We need the sliding catch that holds the lid of a pool robot shut; a finger pushes it forward to open. 60,000 a year, in pool water and sun.

Datum: the lid's front edge on the centre line, y forward, z up from the floor it slides on.
- Lid tongue: 26 mm wide, reaching y 5.5, top face at z 8.4. Three steep ribs under it push the catch forward as the lid is pressed down. It pulls up with 25 N at most.
- Floor: 2.5 mm thick, with slots at x ±32, 7.2 mm wide, from y 5.7 to 17.3. A loose strip with 3.3 mm holes at x ±32 lies below to keep the catch down.
- Two springs, 5 mm across, 20 mm free, 0.5 N/mm, at x ±20, z 3, bearing forward at y 20. Their seats stand 6 mm high from y 12 to 21.8.
- Room: x ±46, forward to y 36.

Stroke is 5 mm.

The catch rubs on a wet floor and must spring back every time, so it is moulded in acetal, which slides without grease. Plain acetal chalks and turns brittle in the sun, so it must be a UV-stabilised grade.

It is a shallow tray turned upside down, 90 x 21.5 mm with 2.5 mm walls. The front is open so that it can slide over the spring seats. The springs bear on its rear wall and are 4 mm compressed at rest and 9 mm when open, so the finger works against 2 x 0.5 x 9 = 9 N plus friction.

The rear wall is cut away over 28 mm for tongue and ribs. The top plate laps the tongue by 4 mm, so the 5 mm stroke clears it by 1 mm. Its upper edge is bevelled as a lead-in for the lid.

Two cored bosses of 6.4 mm reach through the slots and end 0.2 mm below the floor, so the strip can be screwed tight without clamping the slide. The slots' ends stop them. A 60 mm ridge, 2 mm high, gives the finger a hold.

The model, in build123d:

```python
"""Latch. The brief's datum, the lid's front edge at the height of the floor, lies here at y = 92, z = 229."""

import math
from build123d import *

def both(half):
    """A symmetric outline from its right half."""
    return [*half, *((-p[0], *p[1:]) for p in reversed(half) if p[0])]


def rect(u0, u1, v0, v1, r=0):
    return [(u0, v0, r), (u1, v0, r), (u1, v1, r), (u0, v1, r)]


THIN = 2.5  # wall of the small mouldings
DRAFT = 0.6
FAR = 500  # beyond everything, for trimming
SIDES = (1, -1)
PILOT = {2.9: 2.4, 3.5: 2.9, 4.2: 3.5}
BOSS = {2.9: 6.4, 3.5: 7.4, 4.2: 8.6}
LATCH_X = 45
LATCH_Y = (93.5, 114)
LATCH_Z = (229, 240)
LATCH_POST = (32, 101)
TONGUE_X = 13


def flat(z):
    return Plane.XY.offset(z)


def side(x):
    """Sketch in (y, z), thickness along +x."""
    return Plane.YZ.offset(x)


def outline(corners, inset=0):
    """Closed wire through corners (u, v) or (u, v, radius), moved inward by inset."""
    points = [Vector(*c[:2]) for c in corners]
    turn = math.copysign(1, sum(a.cross(b).Z for a, b in zip(points, points[1:] + points[:1])))
    runs = []
    for k, here in enumerate(points):
        a, b = (here - points[k - 1]).normalized(), (points[(k + 1) % len(points)] - here).normalized()
        tip = here + Vector(-(a + b).Y, (a + b).X) * (turn * inset / (1 + a.dot(b)))
        radius = corners[k][2] if len(corners[k]) > 2 else 0
        radius = radius and max(radius - inset * math.copysign(1, a.cross(b).Z * turn), 0.3)
        half = math.acos(max(-1, min(1, a.dot(b)))) / 2
        reach = radius * math.tan(half)
        runs.append([tip - a * reach, tip + (b - a).normalized() * radius * (1 / math.cos(half) - 1), tip + b * reach] if radius else [tip])
    edges = []
    for run, after in zip(runs, runs[1:] + runs[:1]):
        edges += [Edge.make_three_point_arc(*run)] if len(run) > 1 else []
        edges.append(Edge.make_line(run[-1], after[0]))
    return Wire(edges)


def prism(plane, corners, height, draft=DRAFT, inset=0):
    """The outline raised from its plane (down, if height is negative), narrowing by draft."""
    foot = plane * outline(corners, inset)
    if not draft:
        return Solid.extrude(Face(foot), plane.z_dir * height)
    return Solid.make_loft([foot, plane.offset(height) * outline(corners, inset + abs(height) * math.tan(math.radians(draft)))], ruled=True)


def across(corners, half=FAR, inset=0):
    """A side view (y, z) drawn across the product."""
    return prism(side(-half), corners, 2 * half, 0, inset)


def peg(plane, at, d, height, draft=DRAFT):
    """A round boss or core pin, d across where it leaves its plane, narrowing by draft."""
    foot = Plane(plane.from_local_coords(at), x_dir=plane.x_dir, z_dir=plane.z_dir * math.copysign(1, height))
    if not draft:
        return Solid.make_cylinder(d / 2, abs(height), foot)
    return Solid.make_cone(d / 2, d / 2 - abs(height) * math.tan(math.radians(draft)), abs(height), foot)


def boss(plane, at, screw, height):
    """A cored screw boss whose free end lies in the plane; it thickens over height toward its root."""
    return peg(plane, at, BOSS[screw], height, -DRAFT).cut(peg(plane, at, PILOT[screw], height))


def mirrored(points):
    return [(s * p[0], *p[1:]) for p in points for s in SIDES]


(back, front), (low, top) = LATCH_Y, LATCH_Z
plan = both([(LATCH_X, back, 2), (LATCH_X, front + 1, 6)])
with BuildPart() as latch:
    add(prism(flat(low + 0.1), plan, top - low - 0.1))
    add(prism(flat(low), rect(THIN - LATCH_X, LATCH_X - THIN, back + THIN, front + 9), top - low - THIN), mode=Mode.SUBTRACT)
    add(prism(flat(top), rect(-30, 30, front - 7, front - 3, 1.5), 2, 15))  # finger ridge
    add([prism(flat(low), rect(-TONGUE_X - 1, TONGUE_X + 1, back - 1, back + 4), top - low - THIN), across([(back - 1, top - 2.8), (back + 3.5, top + 0.5), (back - 1, top + 0.5)], TONGUE_X + 1)], mode=Mode.SUBTRACT)  # catch with its lead-in
    add([boss(flat(low - THIN - 0.2), at, 2.9, top - low + 0.2) for at in mirrored([LATCH_POST])])

result = latch.part
```
